One landing leg of a spray drone also carries the battery's socket. Measure along the leg from the skid's axis; it leans 26 degrees outward.

Its lower fitting has a 16.08 mm bore with its floor at 11 mm. The upper socket, 16 mm bore, has its floor at 459 mm. M3 screws cross the leg fore and aft at 120 mm (brace), 281 mm (tank bracket) and 448 mm (upper socket). At 398 mm the plug's holder is held by an M3 screw that crosses in the plane of the lean. Plugging in pushes with 150 N, 46 mm to the side of the leg's axis.

In a hard landing allow 650 N upward at the skid; the brace stops the leg from spreading. Spray wets everything, and we build 2,000 aircraft a year.

At the brace, landing bends the leg with 650 N × sin 26° × 120 mm = 34 N m; what the tank adds higher up is to be tested. A 6061-T6 tube of 15.875 x 1.5 mm has a section modulus of 223 mm³, so it sees 153 MPa of its 275. It fits both bores as drawn stock, so it is only sawn, to 448 mm, and drilled in a jig.

Four 3.4 mm holes go right through, 109, 270, 387 and 437 mm from the lower end. Three of them run fore and aft, on the neutral line of that bending, and cost it little strength.

The plug's push twists the leg with 150 N × 46 mm = 6.9 N m. The holder's screw passes this on as 480 N at each wall, or 107 MPa of bearing pressure, so the 1.5 mm wall needs no insert. Anodising protects it from the spray.

The part in OpenSCAD (millimetres):

```openscad
// Plug leg. Its lower end is at z = 0, 11 mm up the leg from the skid's axis; x lies in the plane of the lean.

$fn = 96;

M3_CLEAR = 3.4;
LEG_D = 15.875;
LEG_WALL = 1.5;
LEG_FROM = 11;  // along the leg from the skid's axis
LEG_L = 448;
BRACE_AT = 120;
BRACKET_AT = 281;
HOLDER_AT = 398;
LEG_PIN_AT = 11;

eps = 0.01;

module tube(d, wall, length) {
    difference() {
        cylinder(d = d, h = length);
        translate([0, 0, -eps])
            cylinder(d = d - 2 * wall, h = length + 2 * eps);
    }
}

CROSS = [-90, 0, 0];  // a screw right through the tube
TEE_CROSS = [0, 90, 0];

module drilled_tube(d, wall, length, holes) {
    difference() {
        tube(d, wall, length);
        for (z = holes)
            translate([0, 0, z])
                rotate(CROSS)
                    cylinder(d = M3_CLEAR, h = 2 * d, center = true);
    }
}

LEG_HOLES = [BRACE_AT - LEG_FROM, BRACKET_AT - LEG_FROM, LEG_L - LEG_PIN_AT];
HOLDER_HOLE = HOLDER_AT - LEG_FROM;

module make_leg() {
    drilled_tube(LEG_D, LEG_WALL, LEG_L, LEG_HOLES);
}

difference() {
    make_leg();
    translate([0, 0, HOLDER_HOLE])
        rotate(TEE_CROSS)
            cylinder(d = M3_CLEAR, h = 2 * LEG_D, center = true);  // for the plug holder
}
```
